This plate joins a motor's rear shield to its brake and round cap. Datum: the shield's face; x and y from the shaft's axis.

- Shield: a hub, 37.96 mm across, stands 3 mm out. Four M4 screw heads, 7 mm wide and 4 mm high, at (29, 17) and every 90°.
- Four standoffs clamp the plate with M3 studs at (17, 29) and every 90°.
- Leads pass through a slot, 17 × 4 mm, centred at (0, 30.5).
- Brake: flange 58 mm, seated 4 mm from the datum. Three M3 screws on a 50 mm circle at 60°, 180° and 300° reach 3.5 mm in. Torque 1.6 N m.
- Cap: 92 mm outside, 78 mm bore. Four M2.5 screws on an 86.6 mm circle at 64°, 124°, 244° and 304°. A 78 × 1.5 O-ring seals it.
- Splashes outside; the plate is bedded on the shield in liquid sealant. 400 a year.

The brake's seat makes the plate 4 mm thick. The M4 heads are just as high, so they lie in 7.5 mm clearance holes, flush with the plate and just outside the brake's rim.

The loads are small: 1.6 N m on a 25 mm radius is 64 N, shared by three screws. Aluminium 6061 is enough, with the brake's and cap's threads cut directly in it. The standoffs' studs pass through 3.4 mm holes.

The plate is turned, then drilled and milled. Its 38 mm bore centres on the shield's hub with 0.04 mm of play, so the brake stands true to the shaft. On the cap's side a lip, 77.9 mm across and 2.5 mm high, centres the cap and backs the O-ring from inside. The lip is bored to 75 mm, which just clears the M4 holes. The slot for the leads is the shield's own size. The sealant between plate and shield keeps splashes out of the slot and the M4 holes.

CAD program (CadQuery, mm):

```python
"""Cap plate. z = 0 is the lip's free end, and the shield's face is at z = 6.5; the levels Z_ count from the cap's underside."""

import math
import cadquery as cq

CLEAR = {2.5: 2.9, 3: 3.4, 4: 4.5, 5: 5.5, 8: 9}  # clearance holes, ISO 273
Z_PLATE = 27
Z_REAR_SHIELD = 31
LOBE = (17, 29)  # a standoff's x and y; swapped, they are an M4 head's
REAR_HUB_D = 38
CAP_D = 92
CAP_PCD = 86.6
CAP_TURN, CAP_SPREAD = 4, 60  # the screws stand in two opposite pairs: their turn from the y axis, and the angle within each
CAP_BORE = 78
LIP_BORE = 75
LIP_L = 2.5
HEAD_HOLE_D = 7.5
BRAKE_PCD = 50
WAY_Y, WAY_L, WAY_W = 30.5, 17, 4  # the leads' way through rear shield and plate
EDGE = 0.4
HEIGHT = Z_REAR_SHIELD - Z_PLATE + LIP_L


def polar(radius, angle):
    return radius * math.cos(math.radians(angle)), radius * math.sin(math.radians(angle))


def circle_of(pcd, count, start=0):
    return [polar(pcd / 2, start + 360 * k / count) for k in range(count)]


def pinwheel(x, y):
    return [(x, y), (-y, x), (-x, -y), (y, -x)]


STANDOFFS_AT, TIES_AT = pinwheel(*LOBE), pinwheel(*LOBE[::-1])
CAP_ANGLES = [CAP_TURN + side + way * CAP_SPREAD / 2 for side in (90, 270) for way in (-1, 1)]
CAP_SCREWS_AT = [polar(CAP_PCD / 2, angle) for angle in CAP_ANGLES]
BRAKE_SCREWS_AT = circle_of(BRAKE_PCD, 3, 60)

lip = (
    cq.Workplane("XY")
    .circle((CAP_BORE - 0.1) / 2)
    .circle(LIP_BORE / 2)
    .extrude(LIP_L)
    .faces("<Z")
    .edges()
    .chamfer(EDGE)
)

plate = (
    cq.Workplane("XY", origin=(0, 0, LIP_L))
    .circle(CAP_D / 2)
    .circle(REAR_HUB_D / 2)
    .extrude(Z_REAR_SHIELD - Z_PLATE)
    .edges("%CIRCLE")
    .chamfer(EDGE)
    .union(lip)
)

for spots, d in ((TIES_AT, HEAD_HOLE_D), (STANDOFFS_AT, CLEAR[3]), (BRAKE_SCREWS_AT, 3), (CAP_SCREWS_AT, 2.5)):
    plate = plate.cut(cq.Workplane("XY").pushPoints(spots).circle(d / 2).extrude(HEIGHT))

plate = plate.cut(cq.Workplane("XY").center(0, WAY_Y).slot2D(WAY_L, WAY_W).extrude(HEIGHT))

result = plate
```
